This part closes a hobby servo's gear bay and holds the servo in its frame. Datum: middle of the servo's underside, y toward the lead, z up, mm.

- Case below: seam z 23.1, outline 19.75 x 40.45, ribbed spigot 17.89 x 38.59 x 0.8. 2 mm thread-forming screws rise at (±7.35, ±17.9) to z 29.4.
- Frame: sheet underside z 28.8, opening 41.3 x 20.6, M4 screws at (±5, ±24.8).
- Bearing 10 x 2.5 at y 10.2, from z 34.5, 172 N sideways; a 6 mm shaft passes through.
- 1.5 mm pins at y -0.8 and -10.25, tips z 35.3, to be steadied (66 N). Their gears end at z 32.7, in a well 4.2 across, and z 34. At their widest the middle one is 14.9 across, z 31 to 34, and the outer one 16 across, z 23.6 to 25.3.
- Output wheel: 17.2 across, z 25 to 30.5. Its lug, 2.4 wide, 7 long, top z 33.2, must stop 96 degrees either side of +y.
- Horn: 81 N sideways at z 45.5; its hub starts at z 38.7.
- Dusty rooms; 300,000 yearly.

The frame takes the horn's pull through this cover, so flanges and bearing seat are one moulding in glass-filled nylon. Across the servo, 81 N acts 16.7 mm above the flanges: 81 x 16.7 / 10 = 135 N on each pair of screws. With 2.6 mm thick flanges that is about 29 MPa at the root.

A 13 mm collar rises 1.9 mm above the roof and lets the bearing sit at its given height. Four crush ribs grip the outer ring, so the seat needs no machining.

The pins are steadied by bosses with 1.52 mm sockets; the middle one reaches down into its gear's well, which shortens the pin's free length. The roof slopes at the motor end, where the outer pin would break through, so a raised pad covers it.

Two ribs from the ceiling stop the lug. The side walls are eased round the output wheel to leave 0.25 mm, and the screw bosses are cored almost to the roof to avoid thick plastic.

The model, in FreeCAD:

```python
"""Top cover."""

import math
import FreeCAD as App
import Part
from FreeCAD import Vector

LENGTH, WIDTH, HEIGHT = 40.8, 20.1, 38
LOWER_SEAM, UPPER_SEAM = 3, 23.1
COVER_CORNER_R = 2
DRAFT = 0.5
SLOPE = math.tan(math.radians(DRAFT))
TAPER = (UPPER_SEAM - LOWER_SEAM) * SLOPE  # each wall of the middle case leans in by this much
WALL = 1.05
ROOF_WALL = 1.1
LIP_HIGH = 0.8
REBATE = 0.15
LEAD_IN, BLEND = 0.3, 0.4  # chamfer of seats, radius of inside corners
ROOF, ROOF_EDGE_R = 36.1, 0.7
KNEE_Y, KNEE_R, SHOULDER_ANGLE = -2.8, 30, 14
BROW_Y, BROW_R, BROW_ANGLE = 17.9, 1.2, 57
FACET = [(9.8, 15.2, ROOF), (8, BROW_Y, ROOF), (9.8, 19, 33.3)]  # bevel on the two corners beside the horn
RELIEF = 0.3  # of the label's rim and the raised panel
PAD_WIDTH, PAD_FROM, PAD_TO = 17.4, -13.9, -1.6
PAD_FOOT_Z, PAD_FOOT_FROM, PAD_FLARE = 32.4, -16.2, 0.2
PAD_ROOM = (-15.4, -13.1, 2.8)  # y of its foot, its ceiling's start and its end
LABEL_WIDTH, LABEL_FROM, LABEL_TO = 15.2, -12.4, -2.7
DIMPLE_Y, DIMPLE_D, DIMPLE_STEP_D, PIP_D = -5.1, 2.8, 1.8, 0.9
MARKS, MARK_D = [(-6.2, -11.4), (6.8, -8.6)], 1.1
DISH_D, DISH_DEEP = 3.6, 0.08  # over the middle pin
PANEL_FROM, PANEL_TO, PANEL_NOTCH_R = 0.2, 17.5, 3
COLLAR_D, SHAFT_HOLE_D = 13, 6.5
FLANGE_SPAN, FLANGE_WIDTH, FLANGE_R = 54.6, 19.4, 1.3
FLANGE_Z, FLANGE_THICK = 26.2, 2.6
PARTING_STEP_Y = 17.8  # beyond it the parting line lies under the flanges
MOUNT_PITCH, MOUNT_D, THROAT, THROAT_R = (10, 49.6), 4.5, 2.9, 0.35  # standard-size servo mounting pattern
OUTPUT_Y = 10.2
STOP_ANGLE = 96
# module, pinion, wheel, shift (+ on the pinion, - on the wheel), addendum
STAGE_3 = (0.45, 10, 32, 0.3, 0.9)  # the two loaded stages have stub teeth with broad roots
STAGE_4 = (0.55, 10, 30, 0.3, 0.9)
TIP_ROOM = 0.25  # between a wheel and the case


def centres(stage):
    module, pinion, wheel, shift, addendum = stage
    return module * (pinion + wheel) / 2


def wheel_tip(stage):
    module, pinion, wheel, shift, addendum = stage
    return module * (wheel / 2 + addendum - shift)


MIDDLE_Y = OUTPUT_Y - centres(STAGE_4)
OUTER_Y = MIDDLE_Y - centres(STAGE_3)
PINION_2_Z = (30.5, 34)
WHEEL_3_Z = (31, 34)
WEB_3_TOP = 32.7
GEAR_PLAY, END_PLAY = 0.25, 0.2  # gap under the pin bosses; above the case's spigot
PIN_SOCKET = 1.52
PIN_BOSS_D = 3.6
SOCKET_TOP = 35.45
UPPER_BEARING, UPPER_BEARING_Z = (6, 10, 2.5), 34.5  # MR106
SEAT_PLAY, RING_RELIEF = 0.04, 0.15
CRUSH_RIBS, CRUSH_D = 4, 0.5  # ribs in seats and on journals
PRESSED = 0.1
LUG_WIDTH = 2.4
STOP_R, STOP_THICK = 5.2, 1.8
SCREW_PITCH, BOSS_R = (14.7, 35.8), 2
PILOT_D = 1.7
PILOT_TOPS = (30.8, 33.4)  # the bosses are cored up to the roof: motor end, lead end
SCREW_PLACES = [(sx * SCREW_PITCH[0] / 2, sy * SCREW_PITCH[1] / 2) for sx in (-1, 1) for sy in (-1, 1)]
UP = Vector(0, 0, 1)
SEAM_ANGLE = -26  # turns the seam of round faces to where a stop rib or open room swallows it


def line(a, b):
    return Part.LineSegment(a, b).toShape()


def arc(a, b, centre):
    """The shorter arc from a to b."""
    middle = (a - centre) + (b - centre)
    middle.normalize()
    return Part.Arc(a, centre + middle * (a - centre).Length, b).toShape()


def rounded(corners):
    """A closed wire through (point, radius) corners."""
    turns = []
    for i, (p, r) in enumerate(corners):
        if not r:
            turns.append((p, p, None))
            continue
        back = corners[i - 1][0] - p
        ahead = corners[(i + 1) % len(corners)][0] - p
        back.normalize()
        ahead.normalize()
        half = back.getAngle(ahead) / 2
        inward = back + ahead
        inward.normalize()
        reach = r / math.tan(half)
        turns.append((p + back * reach, p + ahead * reach, p + inward * (r / math.sin(half))))
    edges = []
    for i, (start, end, centre) in enumerate(turns):
        if centre is not None:
            edges.append(arc(start, end, centre))
        edges.append(line(end, turns[(i + 1) % len(turns)][0]))
    return Part.Wire(edges)


def post(at, z0, z1, d0, d1=None):
    """A round boss or hole on the upright through at: d0 across at z0, d1 at z1."""
    base = Vector(at[0], at[1], min(z0, z1))
    if d1 is None:
        shape = Part.makeCylinder(d0 / 2, abs(z1 - z0), base)
    else:
        low, high = (d0, d1) if z0 < z1 else (d1, d0)
        shape = Part.makeCone(low / 2, high / 2, abs(z1 - z0), base)
    return shape.rotated(base, UP, SEAM_ANGLE)


def drafted(d, high):
    """The diameter that d has grown to over that height of draft."""
    return d + 2 * high * SLOPE


def hole(at, mouth, floor, d, lead_in=LEAD_IN, tapered=False):
    """A cored hole, d across at its floor, with a lead-in at its mouth."""
    wide = drafted(d, floor - mouth) if tapered else d
    core = post(at, mouth, floor, wide, d if tapered else None)
    return core.fuse(post(at, mouth, mouth + lead_in + 0.1, wide + 2 * lead_in, wide - 0.2))


def crush_rib(at, mouth, floor):
    """A half-sunk round rib that starts with a ramp."""
    step = mouth + LEAD_IN
    return post(at, step, floor, CRUSH_D).fuse(post(at, step, mouth, CRUSH_D, CRUSH_D / 2))


def crush_ribs(at, mouth, floor, d, tight):
    """Ribs that grip a ring of diameter d in its seat, behind the lead-in."""
    x, y = at
    rib = crush_rib((x + (d + CRUSH_D - tight) / 2, y), mouth + 1.1 * LEAD_IN, floor)
    return [rib.rotated(Vector(x, y, 0), UP, (i + 0.5) * 360 / CRUSH_RIBS) for i in range(CRUSH_RIBS)]


def meeting_edges(shape, *parts):
    """The edges of shape where the surfaces of its parts cross."""
    old = Part.Compound([e for part in parts for e in part.Edges])
    found = []
    for e in shape.Edges:
        middle = e.valueAt((e.FirstParameter + e.LastParameter) / 2)
        if Part.Vertex(middle).distToShape(old)[0] > 0.001:
            found.append(e)
    return found


def top_edges(shape):
    """The edges that lie in the top plane of shape."""
    z = max(v.Z for v in shape.Vertexes)
    return [e for e in shape.Edges if abs(e.CenterOfMass.z - z) < 0.001]


def outline(z, high, inset, radius):
    """The case's plan at height z, inset from its full size, extruded up (or down) by high; its walls lean in."""
    lean = abs(high) * SLOPE
    plans = []
    for level, d in ((z, 0), (z + high, lean)):
        y = LENGTH / 2 - inset - d
        plans.append(pad_plan(level, WIDTH - 2 * (inset + d), -y, y, radius - d))
    return Part.makeLoft(plans, True, True)


def bay_plan(z, inset, boss_r):
    """The room inside the case at height z: its plan less the four screw bosses."""
    x, y = WIDTH / 2 - inset, LENGTH / 2 - inset
    bx, by = SCREW_PITCH[0] / 2 - boss_r, SCREW_PITCH[1] / 2 - boss_r
    corners = [
        (x, -by, 0), (x, by, 0), (bx, by, boss_r),
        (bx, y, 0), (-bx, y, 0), (-bx, by, boss_r),
        (-x, by, 0), (-x, -by, 0), (-bx, -by, boss_r),
        (-bx, -y, 0), (bx, -y, 0), (bx, -by, boss_r),
    ]
    return rounded([(Vector(px, py, z), r) for px, py, r in corners])


def bay(z, high, inset, boss_r):
    """The room inside the case from z up by high; its walls lean in."""
    lean = high * SLOPE
    return Part.makeLoft([bay_plan(z, inset, boss_r), bay_plan(z + high, inset + lean, boss_r + lean)], True, True)


def roof_line(drop):
    """The top cover from the side, drop below its skin: sloping shoulder, flat roof, brow."""
    shoulder, brow, end = math.radians(SHOULDER_ANGLE), math.radians(BROW_ANGLE), LENGTH / 2 + 1
    knee_y, brow_y, top = KNEE_Y + drop * math.tan(shoulder / 2), BROW_Y - drop * math.tan(brow / 2), ROOF - drop
    corners = [
        (-end, 0, 0),
        (end, 0, 0),
        (end, top - (end - brow_y) * math.tan(brow), 0),
        (brow_y, top, BROW_R),
        (knee_y, top, KNEE_R - drop),
        (-end, top - (end + knee_y) * math.tan(shoulder), 0),
    ]
    side = rounded([(Vector(-WIDTH, y, z), r) for y, z, r in corners])
    return Part.Face(side).extrude(Vector(2 * WIDTH, 0, 0))


def pad_plan(z, width, y0, y1, radius):
    x = width / 2
    return rounded([(Vector(px, py, z), radius) for px, py in ((-x, y0), (x, y0), (x, y1), (-x, y1))])


def cover_room():
    """The hollow of the top cover: the gear bay and the room under the label pad."""
    room = bay(UPPER_SEAM, ROOF - UPPER_SEAM, TAPER + WALL, BOSS_R).common(roof_line(ROOF_WALL))
    width, (foot, start, end) = PAD_WIDTH - 2 * ROOF_WALL, PAD_ROOM
    under_pad = Part.makeLoft([
        pad_plan(PAD_FOOT_Z - ROOF_WALL, width + PAD_FLARE, foot, end + PAD_FLARE, 0.5),
        pad_plan(ROOF - ROOF_WALL, width, start, end, 0.5),
    ], True)
    return room.fuse(under_pad).removeSplitter()


def flange_plan():
    """Both flanges in one plate, with four mounting holes that open outwards through rounded throats."""
    x, y = FLANGE_WIDTH / 2, FLANGE_SPAN / 2
    mx, my = MOUNT_PITCH[0] / 2, MOUNT_PITCH[1] / 2
    hole_r, neck, wide = MOUNT_D / 2, THROAT / 2, THROAT / 2 + THROAT_R
    rise = math.sqrt((hole_r + THROAT_R) ** 2 - wide ** 2)
    k = hole_r / (hole_r + THROAT_R)
    edges = []
    for sy in (-1, 1):
        def at(px, py):
            return Vector(px, sy * py, FLANGE_Z)

        edges.append(line(at(wide - mx, y), at(mx - wide, y)))
        for sx in (-1, 1):
            c = sx * mx
            for s in (-1, 1):
                edges.append(arc(at(c + s * wide, y), at(c + s * neck, y - THROAT_R), at(c + s * wide, y - THROAT_R)))
                edges.append(line(at(c + s * neck, y - THROAT_R), at(c + s * neck, my + rise)))
                edges.append(arc(at(c + s * neck, my + rise), at(c + s * wide * k, my + rise * k), at(c + s * wide, my + rise)))
            edges.append(Part.Arc(at(c - wide * k, my + rise * k), at(c, my - hole_r), at(c + wide * k, my + rise * k)).toShape())
            edges.append(line(at(sx * (mx + wide), y), at(sx * (x - FLANGE_R), y)))
            edges.append(arc(at(sx * (x - FLANGE_R), y), at(sx * x, y - FLANGE_R), at(sx * (x - FLANGE_R), y - FLANGE_R)))
    for sx in (-1, 1):
        edges.append(line(Vector(sx * x, FLANGE_R - y, FLANGE_Z), Vector(sx * x, y - FLANGE_R, FLANGE_Z)))
    return Part.Wire(Part.sortEdges(edges)[0])


def panel_plan():
    """The raised panel, notched round the middle pin."""
    def at(px, py):
        return Vector(px, py, ROOF - RELIEF)

    x, r = PAD_WIDTH / 2, 0.5
    low, high = PANEL_FROM + r, PANEL_TO - r
    notch_x = math.sqrt((PANEL_NOTCH_R + r) ** 2 - (low - MIDDLE_Y) ** 2)
    k = PANEL_NOTCH_R / (PANEL_NOTCH_R + r)
    notch_y = MIDDLE_Y + (low - MIDDLE_Y) * k
    edges = [
        line(at(r - x, PANEL_TO), at(x - r, PANEL_TO)),
        Part.Arc(at(-notch_x * k, notch_y), at(0, MIDDLE_Y + PANEL_NOTCH_R), at(notch_x * k, notch_y)).toShape(),
    ]
    for s in (-1, 1):
        edges.append(arc(at(s * notch_x * k, notch_y), at(s * notch_x, PANEL_FROM), at(s * notch_x, low)))
        edges.append(line(at(s * notch_x, PANEL_FROM), at(s * (x - r), PANEL_FROM)))
        edges.append(arc(at(s * (x - r), PANEL_FROM), at(s * x, low), at(s * (x - r), low)))
        edges.append(line(at(s * x, low), at(s * x, high)))
        edges.append(arc(at(s * x, high), at(s * (x - r), PANEL_TO), at(s * (x - r), high)))
    return Part.Wire(Part.sortEdges(edges)[0])


flange_top, top, ceiling, output = FLANGE_Z + FLANGE_THICK, ROOF + RELIEF, ROOF - ROOF_WALL, (0, OUTPUT_Y)
stop_z = WHEEL_3_Z[0]

flanges = Part.Face(flange_plan()).extrude(Vector(0, 0, FLANGE_THICK))
flanges = flanges.makeFillet(0.25, top_edges(flanges))

pad = Part.makeLoft([
    pad_plan(PAD_FOOT_Z, PAD_WIDTH + 2 * PAD_FLARE, PAD_FOOT_FROM, PAD_TO + PAD_FLARE, 0.8),
    pad_plan(top, PAD_WIDTH, PAD_FROM, PAD_TO, 0.8),
], True)
pad = pad.makeFillet(0.3, top_edges(pad))

panel = Part.Face(panel_plan()).extrude(Vector(0, 0, 2 * RELIEF))
panel = panel.makeFillet(0.2, top_edges(panel))

collar = post(output, ROOF, HEIGHT, COLLAR_D, COLLAR_D - 0.2)
collar = collar.makeFillet(0.4, top_edges(collar))

# it ends at the label pad
dish = post((0, MIDDLE_Y), ROOF, ROOF - DISH_DEEP, DISH_D, DISH_D - 0.5)
dish = dish.common(Part.makeBox(2 * DISH_D, DISH_D, 2, Vector(-DISH_D, PAD_TO + RELIEF + 0.1, ROOF - 1)))

# under the flanges the end walls and their corners take their draft from the other mould half
step_long = LENGTH - 2 * PARTING_STEP_Y
ends = [
    Part.makeBox(WIDTH, step_long, FLANGE_Z - UPPER_SEAM, Vector(-WIDTH / 2, side * LENGTH / 2 - step_long / 2, UPPER_SEAM))
    for side in (-1, 1)
]
set_back = ends[0].fuse(ends[1]).cut(outline(FLANGE_Z, UPPER_SEAM - FLANGE_Z, TAPER + 0.06, COVER_CORNER_R + 0.2))

# skin
cover = outline(UPPER_SEAM, HEIGHT - UPPER_SEAM, TAPER, COVER_CORNER_R).common(roof_line(0))
roof_edges = [
    e for e in cover.Edges
    if e.BoundBox.ZMin > 30 and (abs(e.CenterOfMass.x) > 1 or abs(e.CenterOfMass.y) > LENGTH / 2 - 1)
]
cover = cover.makeFillet(ROOF_EDGE_R, roof_edges)

skin = cover
cover = skin.fuse(pad).removeSplitter()
cover = cover.makeFillet(RELIEF, meeting_edges(cover, skin, pad))

skin = cover
cover = skin.fuse(flanges).removeSplitter()
cover = cover.makeFillet(RELIEF, [e for e in meeting_edges(cover, skin, flanges) if abs(e.CenterOfMass.z - flange_top) < 0.001])

cover = cover.fuse(panel).removeSplitter()
for side in (-1, 1):
    a, b, c = (Vector(side * x, y, z) for x, y, z in FACET)
    cover = cover.cut(Part.makeCylinder(5, 2, (a + b + c) * (1 / 3), (c - a).cross(b - a) * side))

cover = cover.fuse(collar).removeSplitter()
collar_foot = [
    e for e in cover.Edges
    if isinstance(e.Curve, Part.Circle) and abs(e.Curve.Center.z - top) < 0.01 and abs(2 * e.Curve.Radius - COLLAR_D) < 0.3
]
cover = cover.makeFillet(BLEND / 2, collar_foot)
cover = cover.cut(set_back)

# label recess with its ringed dimple and two marks, and the dish in the panel's notch
skin = cover
recess = Part.Face(pad_plan(ROOF, LABEL_WIDTH, LABEL_FROM, LABEL_TO, 0.3)).extrude(Vector(0, 0, 2 * RELIEF))
cover = skin.cut(recess)
cover = cover.makeFillet(0.15, [e for e in meeting_edges(cover, skin, recess) if abs(e.CenterOfMass.z - top) < 0.001])
cover = cover.cut(post((0, DIMPLE_Y), ROOF, ROOF - 0.1, DIMPLE_D, DIMPLE_D - 0.3))
cover = cover.cut(post((0, DIMPLE_Y), ROOF - 0.1, ROOF - 0.25, DIMPLE_STEP_D, DIMPLE_STEP_D - 0.3))
cover = cover.fuse(post((0, DIMPLE_Y), ROOF - 0.25, ROOF - 0.05, PIP_D, PIP_D - 0.3))
for at in MARKS:
    cover = cover.cut(post(at, ROOF, ROOF - 0.15, MARK_D, MARK_D - 0.4))
cover = cover.cut(dish)

# gear bay, eased round the output wheel, and the rebate for the case's spigot
cover = cover.cut(cover_room())
wheel_room = 2 * (wheel_tip(STAGE_4) + TIP_ROOM)
cover = cover.cut(post(output, UPPER_SEAM, stop_z, drafted(wheel_room, stop_z - UPPER_SEAM), wheel_room))
cover = cover.cut(bay(UPPER_SEAM, LIP_HIGH + END_PLAY, TAPER + WALL - REBATE, BOSS_R - REBATE))

# seat of the upper bearing: its shoulder stops the outer ring only
seat_top = UPPER_BEARING_Z + UPPER_BEARING[2]
cover = cover.fuse(post(output, UPPER_BEARING_Z, ceiling + 0.5, UPPER_BEARING[1] + 2 * ROOF_WALL))
cover = cover.cut(hole(output, UPPER_BEARING_Z, seat_top, UPPER_BEARING[1] + SEAT_PLAY))
for rib in crush_ribs(output, UPPER_BEARING_Z, seat_top, UPPER_BEARING[1], PRESSED):
    cover = cover.fuse(rib)
cover = cover.cut(post(output, seat_top, seat_top + RING_RELIEF, UPPER_BEARING[1] - 1.4))
cover = cover.cut(post(output, seat_top, HEIGHT, SHAFT_HOLE_D))

# sockets of the gear pins; the middle one reaches down into gear 3
for y, thrust_z in ((MIDDLE_Y, WEB_3_TOP), (OUTER_Y, PINION_2_Z[1])):
    cover = cover.fuse(post((0, y), thrust_z + GEAR_PLAY, ceiling + 0.5, PIN_BOSS_D))
    cover = cover.cut(hole((0, y), thrust_z + GEAR_PLAY, SOCKET_TOP, PIN_SOCKET, 0.15))

# ribs that stop the output gear's lug
for side in (-1, 1):
    place = App.Placement(Vector(0, OUTPUT_Y, 0), App.Rotation(UP, 90 + side * STOP_ANGLE))
    middle = side * (LUG_WIDTH + STOP_THICK) / 2
    plans = []
    for z in (stop_z, ceiling + 0.2):
        grow = (z - stop_z) * SLOPE
        x0, x1 = STOP_R - grow, WIDTH / 2 - 0.6 + grow
        y0, y1 = middle - STOP_THICK / 2 - grow, middle + STOP_THICK / 2 + grow
        corners = [(x0, y0), (x1, y0), (x1, y1), (x0, y1), (x0, y0)]
        plans.append(Part.makePolygon([place.multVec(Vector(x, y, z)) for x, y in corners]))
    cover = cover.fuse(Part.makeLoft(plans, True, True))

# pilot holes of the case screws
for at in SCREW_PLACES:
    cover = cover.cut(hole(at, UPPER_SEAM, PILOT_TOPS[at[1] > 0], PILOT_D - 0.1, 0.2, tapered=True))

result = cover.removeSplitter()
Part.show(result)
```
